- Upright wall in a breaker's welded frame of 4 mm steel. It carries the trip latch and one side of the middle rocker.
- Datum: main shaft axis; (back, up) in mm. Shaft bush 34 at (0, 0).
- Inner faces: floor -121, roof +312, front -138, rear +19. Below +99 the rear slopes back to a shelf at -61. The floor opens at +112.
- Rocker rod 16 (91, -91): 2.9 kN down.
- Pawl pin 12 (-49, 61): 1.1 kN up.
- Trip shaft 12 (-82, 81). Its 6 mm peg, at 18 radius, crosses the wall; it rests level behind the shaft and dips 19 degrees.
- Stop pins 10 (-80, 55), (-19.5, -27.9); flag shaft 10 (-74, 236); spring peg 4 (-64, 115).
- M4 screws: magnet, through the wall, (-123, 25), (-113, 25), (-123, 7); bracket, threaded into the wall, (-84, 99), (-84, 111).
- Switch 60 square (-104, 190), fitted from the front; grommet 22 (-19, 285).
- 1,500 yearly.

One flat plate can hold every shaft and pin here, so their spacing doesn't depend on brackets. I laser cut it from 4 mm S235, which welds to the frame. The highest load given is the rocker rod's, and it presses with 2,900 / (16 x 4) = 45 MPa.

The outline follows floor, shelf, rear wall and roof, so the wall also braces the frame. It runs back to 108 mm behind the main shaft, far enough to surround the rocker rod and still short of the floor's opening.

The switch comes in from the front. Its cut-out, 64 mm high, is therefore open at the front edge.

A curved slot 6.4 mm wide lets the trip shaft's peg through. Its upper end stops the peg at rest. The lower end leaves about 2 degrees beyond the 19, so it doesn't limit tripping.

Welding moves the sheet, so the bearing seats are finished in line afterwards. The model shows them finished; the laser cuts them 1 mm smaller in diameter, to leave metal for that. It cuts the bracket's two screw holes at 3.3 mm, and they are tapped M4.

The model, in OpenSCAD:

```openscad
// Trip partition. x runs back and y up, from the frame's origin; the main shaft's axis is at MAIN.

$fn = 96;

CLEAR_4 = 4.5;  // clearance hole
FRAME_T = 4;
FRAME_Y = [2, 401];
FRAME_Z = [52, 493];
BACK_Y = 167;
KNEE_Z = 276;
SHELF_Y = 218.5;
SHELF_Z = 120;
FLOOR_Z = FRAME_Z[0] + FRAME_T;
BACK_LINE = [
    [4, FRAME_Z[1] - FRAME_T / 2],
    [BACK_Y - FRAME_T / 2, FRAME_Z[1] - FRAME_T / 2],
    [BACK_Y - FRAME_T / 2, KNEE_Z],
    [SHELF_Y, SHELF_Z - FRAME_T / 2],
    [FRAME_Y[1], SHELF_Z - FRAME_T / 2]
];
PARTITION_END = 252;
LOOM_HOLE = [125, 462];
MAIN = [144, 177];
ROCKER = [235, 86];
BUSH_SEAT = 34;
PIN_D = 12;
PIVOT_D = 16;
SMALL_PIN_D = 10;
STOP_PIN = MAIN + polar(34, 235);
PAWL = [95, 238];
PAWL_STOP = [64, 232];
HALF_SHAFT = [62, 258];
HALF_SHAFT_D = 12;
RELEASE = 19;
STOP_FIXINGS = [[60, 276], [60, 288]];
STOP_FIXING_D = 4;  // M4 thread, drawn plain
RETURN_ARM = 18;
RETURN_SPAN = 34;
PEG_D = 6;
PEG_SEAT = 4;
HALF_SHAFT_PEG = HALF_SHAFT + polar(RETURN_ARM, 0);
HALF_SHAFT_ANCHOR = HALF_SHAFT_PEG + polar(RETURN_SPAN, 90);
FLAG_SHAFT = [70, 413];
FLAG_SHAFT_D = 10;
AUX = [40, 367];
AUX_SIZE = 60;
MAGNET_HOLES = [[-5, 55], [5, 55], [-5, 37]];
MAGNET_Y = 26;
MAGNET_Z = 147;
MAGNET_SCREWS = [for (h = MAGNET_HOLES) [MAGNET_Y, MAGNET_Z] + h];
LOOM_GROMMET = 22;  // hole

function about(middle, size) = [middle - size / 2, middle + size / 2];
function polar(radius, angle) = radius * [cos(angle), sin(angle)];
function unit(v) = v / norm(v);
function left(v) = unit([-v.y, v.x]);

// The corner at p of the line that runs at a distance to the left of a-p-b.
function beside(a, p, b, distance) =
    let (m = left(p - a), n = left(b - p))
    p + (m + n) * (distance / (1 + m * n));

function arc(centre, radius, start, end) =
    let (n = max(2, ceil($fn * abs(end - start) / 360)))
    [for (i = [0:n]) centre + polar(radius, start + (end - start) * i / n)];

function rounded(a, p, b, radius) =
    radius == 0 ? [p] :
    let (
        back = unit(a - p),
        on = unit(b - p),
        half = acos(back * on) / 2,
        centre = p + unit(back + on) * (radius / sin(half)),
        first = p + back * (radius / tan(half)) - centre,
        start = atan2(first.y, first.x),
        turn = sign(cross(p - a, b - p)) * (180 - 2 * half)
    )
    arc(centre, radius, start, start + turn);

// A closed outline of straights; a corner [u, v, radius] is rounded.
module outline(corners) {
    n = len(corners);
    points = [for (c = corners) [c[0], c[1]]];
    polygon([
        for (k = [0:n - 1])
            each rounded(points[(k + n - 1) % n], points[k], points[(k + 1) % n], corners[k][2])
    ]);
}

module oblong(u, v, radius = 0) {
    outline([
        [u[0], v[0], radius],
        [u[1], v[0], radius],
        [u[1], v[1], radius],
        [u[0], v[1], radius]
    ]);
}

module arc_slot(centre, radius, start, end, width) {
    translate(centre)
        polygon(concat(
            arc([0, 0], radius + width / 2, start, end),
            arc(polar(radius, end), width / 2, end, end + 180),
            arc([0, 0], radius - width / 2, end, start),
            arc(polar(radius, start), width / 2, start + 180, start + 360)
        ));
}

// A side plate or partition: it fills the frame's section as far back as end.
module upright(end) {
    front = FRAME_Y[0] + FRAME_T;
    inside = [
        for (k = [1:3])
            beside(BACK_LINE[k - 1], BACK_LINE[k], BACK_LINE[k + 1], -FRAME_T / 2)
    ];
    outline([
        [front, FLOOR_Z, FRAME_T + 1],
        [end, FLOOR_Z, FRAME_T + 1],
        [end, SHELF_Z - FRAME_T, 0],
        [inside[2].x, inside[2].y, 2 * FRAME_T],
        [inside[1].x, inside[1].y, 2 * FRAME_T],
        [inside[0].x, inside[0].y, FRAME_T],
        [front, FRAME_Z[1] - FRAME_T, 0]
    ]);
}

module pierce(d, points) {
    for (p = points)
        translate(p) circle(d = d);
}

// Lets a shaft's peg swing from start to end.
module peg_slot(shaft, start, end) {
    arc_slot(shaft, RETURN_ARM, start + 0.6, end - 0.6, PEG_D + 0.4);
}

module partition() {
    difference() {
        upright(PARTITION_END);
        pierce(BUSH_SEAT, [MAIN]);
        pierce(PIVOT_D, [ROCKER]);
        pierce(LOOM_GROMMET, [LOOM_HOLE]);
    }
}

linear_extrude(FRAME_T)
    difference() {
        partition();
        pierce(HALF_SHAFT_D, [HALF_SHAFT]);
        pierce(PIN_D, [PAWL]);
        pierce(SMALL_PIN_D, [PAWL_STOP, STOP_PIN]);
        pierce(FLAG_SHAFT_D, [FLAG_SHAFT]);
        pierce(PEG_SEAT, [HALF_SHAFT_ANCHOR]);
        pierce(CLEAR_4, MAGNET_SCREWS);
        pierce(STOP_FIXING_D, STOP_FIXINGS);
        peg_slot(HALF_SHAFT, -RELEASE - 2, 0);
        oblong([0, AUX.x + AUX_SIZE / 2 + 2], about(AUX.y, AUX_SIZE + 4), 3);
    }
```
